A 32 g laser head on a cleaning robot spins at 300 rpm on this turntable. Heights are from the lower face of its bearing, whose outer ring, 37 mm across and 7 mm high, turns with it. A 2 mm round belt runs at 3.5 mm high, from a pulley of 11 mm pitch diameter at 1,700 rpm. The head stands at 11 mm on two 2.2 mm screws, 47.4 mm apart and 6 mm off centre. A power coil, 20 mm across and 1.5 mm thick, hangs below it, close over a fixed coil that ends at 6.5 mm; its leads go up to the head, and data passes as light along the axis. A reflective sensor at 30 mm radius looks up from -0.4 mm for speed and position. A PC hood of 35 mm radius, its wall 1.6 mm thick at the foot, is welded on at 11 mm, and all of it turns in a 75 mm opening. Yearly: 300,000.

The hood is PC and welded on, so the rotor is PC too, injection moulded. One piece combines turntable, pulley and speed disc, which keeps them concentric.

The speeds ask for a pitch diameter of 11 × 1,700 / 300 ≈ 62 mm. The vee groove lies level with the middle of the bearing, so the belt's pull doesn't tilt the rotor. Two split jaws form it.

The top plate is 2 mm thick. Under it the bearing sits in a 37.08 mm bore, glued, against a narrow shoulder. The bore is straight for 2.9 mm at its floor and opens by 1° below that, so it centres the ring and still leaves the core. The coil is glued under the plate and clears the fixed one by 1 mm.

A 6 mm hole on the axis passes the light, and a 2 mm hole the coil's leads. Fourteen ticks at 24° pass 0.5 mm over the sensor; the missing fifteenth marks the position. A low ring on top centres the hood.

The model, in build123d:

```python
"""Laser rotor. Its axis is z; heights count from the floor under the robot, so the bearing's lower face lies at z = 63."""

import math
from build123d import *

SIDES = (1, -1)  # left, right
DRAFT, FULL_DRAFT, LAND, BOND = 0.6, 1, 2.9, 0.08  # a seat keeps a straight land; the play of a bonded one
THIN = 2
SMALL_CLEAR = 2.5
BELT_Z = 66.5
ROTOR_PITCH = 62
ROTOR_TOP = 74
ROTOR_R = 35


def both(*points):
    return [(s * x, y) for s in SIDES for x, y in points]


def rect(x0, x1, y0, y1, r=0):
    with BuildSketch() as sketch:
        with Locations(((x0 + x1) / 2, (y0 + y1) / 2)):
            Rectangle(abs(x1 - x0), abs(y1 - y0))
        if r:
            fillet(sketch.vertices(), r)
    return sketch.sketch


def disc(d, *points):
    with BuildSketch() as sketch:
        with Locations(*(points or [(0, 0)])):
            Circle(d / 2)
    return sketch.sketch


def outline(points):
    """A polygon; a third number rounds that corner."""
    flat = [tuple(p[:2]) for p in points]
    clockwise = sum((b[0] - a[0]) * (b[1] + a[1]) for a, b in zip(flat, flat[1:] + flat[:1])) > 0
    with BuildSketch() as sketch:
        Polygon(*(flat[::-1] if clockwise else flat), align=None)
        for x, y, r in (p for p in points if len(p) > 2):
            fillet(sketch.vertices().sort_by_distance((x, y, 0))[0], r)
    return sketch.sketch


def prism(sketch, z0, z1, draft=DRAFT):
    """A sketch, or a list of them, at height z0, drawn to z1 and narrowing by the draft on the way."""
    solids = []
    for face in [f for one in (sketch if isinstance(sketch, list) else [sketch]) for f in one.faces()]:
        solid = Solid.extrude(Pos(0, 0, z0) * face, (0, 0, z1 - z0))
        if draft:
            sides = [f for f in solid.faces() if abs(f.normal_at().Z) < 0.5]
            solid = solid.draft(sides, Plane((0, 0, z0), z_dir=(0, 0, z1 - z0)), draft)
        solids.append(solid)
    return Part(solids)


def boss(sketch, z0, z1, draft=DRAFT):
    add(prism(sketch, z0, z1, draft))


def pocket(sketch, z0, z1, draft=DRAFT):
    add(prism(sketch, z0, z1, draft), mode=Mode.SUBTRACT)


def holes(d, points, z0, z1):
    pocket(disc(d, *points), z0, z1, 0)


def seat(d, at, mouth, floor):
    """A bore that fits on a straight land at its floor and opens toward its mouth."""
    land = floor + math.copysign(LAND, mouth - floor)
    holes(d, [at], floor, land)
    pocket(disc(d, at), land, mouth, -FULL_DRAFT)


def turned(profile, at=(0, 0), seam=0):
    """A profile of (radius, z) turned about an upright axis."""
    return Pos(*at) * Rot(0, 0, seam) * Solid.revolve(Plane.XZ * outline(profile).face(), 360, Axis.Z)


RACE = (25, 37, 7)  # bearing 6805
RACE_Z = BELT_Z - RACE[2] / 2
COIL_LEAD = 7


def groove(pitch):
    """The vee of a pulley's rim, as points of its profile from below."""
    r = pitch / 2
    return [(r + 0.8, BELT_Z - 2.8), (r + 0.8, BELT_Z - 1.65), (r - 1, BELT_Z - 0.6), (r - 1, BELT_Z + 0.6), (r + 0.8, BELT_Z + 1.65), (r + 0.8, BELT_Z + 2.8)]


HEAD_SCREWS = both((23.7, 6))

bore, under, rim, cove = (RACE[1] + BOND) / 2, ROTOR_TOP - THIN, ROTOR_PITCH / 2, THIN / 2
with BuildPart() as rotor:
    add(turned([(3, ROTOR_TOP), (3, under), (bore - 1.6, under, cove), (bore - 1, RACE_Z + 0.5), (bore + 2, RACE_Z + 0.5), (bore + 2.2, under, cove),
                (rim - 2.8, under, cove), (rim - 2.6, BELT_Z - 2.8), *groove(ROTOR_PITCH), (rim + 0.8, under, cove), (ROTOR_R, under), (ROTOR_R, ROTOR_TOP)]))
    seat(2 * bore, (0, 0), RACE_Z, RACE_Z + RACE[2])
    boss(disc(2 * ROTOR_R - 3.4) - disc(2 * ROTOR_R - 6), ROTOR_TOP, ROTOR_TOP + 1.5, 0)
    holes(SMALL_CLEAR, HEAD_SCREWS, under, ROTOR_TOP)
    holes(2, [(COIL_LEAD, 0)], under, ROTOR_TOP)
    boss([Rot(0, 0, 24 * k) * rect(rim - 2.3, rim + 0.4, -1.5, 1.5) for k in range(1, 15)], BELT_Z - 2.8, BELT_Z - 3.4, 0)  # ticks for the speed sensor; the gap is the index

result = rotor.part
```
